Needed 24 times a year, this is the undriven end of a heavy roller that holds pallets down at 31 rpm. With the outer face of the roller's end disc as datum, the disc has a 40 mm bore 28 mm deep inward, and a 35 mm bearing sits from 64 to 107 mm outward with its balls at 89 mm, just inside a side plate at 108 mm whose 40 mm slot lets the roller out. The bearing can carry 2,200 N when the head stands on this roller alone, and its seat must run true to the roller's shell although the disc is welded in.

Welding will pull the shaft slightly out of line, so the seat can't be finished first. The stub is turned oversize from S355, welded in, and then ground between centres together with the shell. A 60 degree centre in the end, 8 mm across, is there for that.

The root is 39.97 mm for the disc's bore and 28 mm long. Next to it a 43 mm shoulder, 20 mm long, stops against the disc and sets the depth. The journal is 34.97 mm, a sliding fit in the bearing, and ends level with the side plate's inner face.

At the journal's shoulder a groove 2 mm wide and 0.3 mm deep lets the grinding wheel run out. It is the weakest section, 34.4 mm across and 69 mm from the balls: 2,200 x 69 / 3,986 = 38 MPa, low for a turning shaft.

CAD program (FreeCAD, mm):

```python
"""Plain stub. It rises outward from its inner end at z = 0; the outer face of the roller's end disc lies at z = 28."""

import math
import FreeCAD as App
import Part
from FreeCAD import Vector

LEAD_IN = 0.8
SLIP = 0.03
PLATE_IN = 723
DRUM_L = 1230
DISC_L = 28
DISC_BORE = 40
JOURNAL_D = 35
STUB_D = 43
STUB_SHOULDER = 20
CENTRE_D = 8
RELIEF = (0.3, 2)


def turned(*steps):
    """A shaft from steps (diameter, length), rising from z = 0."""
    cylinders, z = [], 0
    for d, length in steps:
        cylinders.append(Part.makeCylinder(d / 2, length, Vector(0, 0, z)))
        z += length
    return cylinders[0].multiFuse(cylinders[1:]).removeSplitter()


def end_rims(part):
    ends = (part.BoundBox.ZMin, part.BoundBox.ZMax)
    return [e for e in part.Edges
            if min(abs(e.CenterOfMass.z - z) for z in ends) < 1e-3
            and isinstance(e.Curve, Part.Circle)]


STUB_ROOT = [(DISC_BORE - SLIP, DISC_L), (STUB_D, STUB_SHOULDER)]
JOURNAL_L = PLATE_IN - DRUM_L / 2 - STUB_SHOULDER


def ground(d, length):
    """The steps of a ground seat, with a relief for the wheel at its shoulder."""
    deep, wide = RELIEF
    return (d - 2 * deep, wide), (d, length - wide)


stub = turned(*STUB_ROOT, *ground(JOURNAL_D - SLIP, JOURNAL_L))  # h8 in the UCF207
stub = stub.makeChamfer(LEAD_IN, end_rims(stub))
centre = Part.makeCone(CENTRE_D / 2, 0, CENTRE_D / 2 * math.sqrt(3),
                       Vector(0, 0, DISC_L + STUB_SHOULDER + JOURNAL_L), Vector(0, 0, -1))  # 60 degree centre
stub = stub.cut(centre)

result = stub
Part.show(result)
```
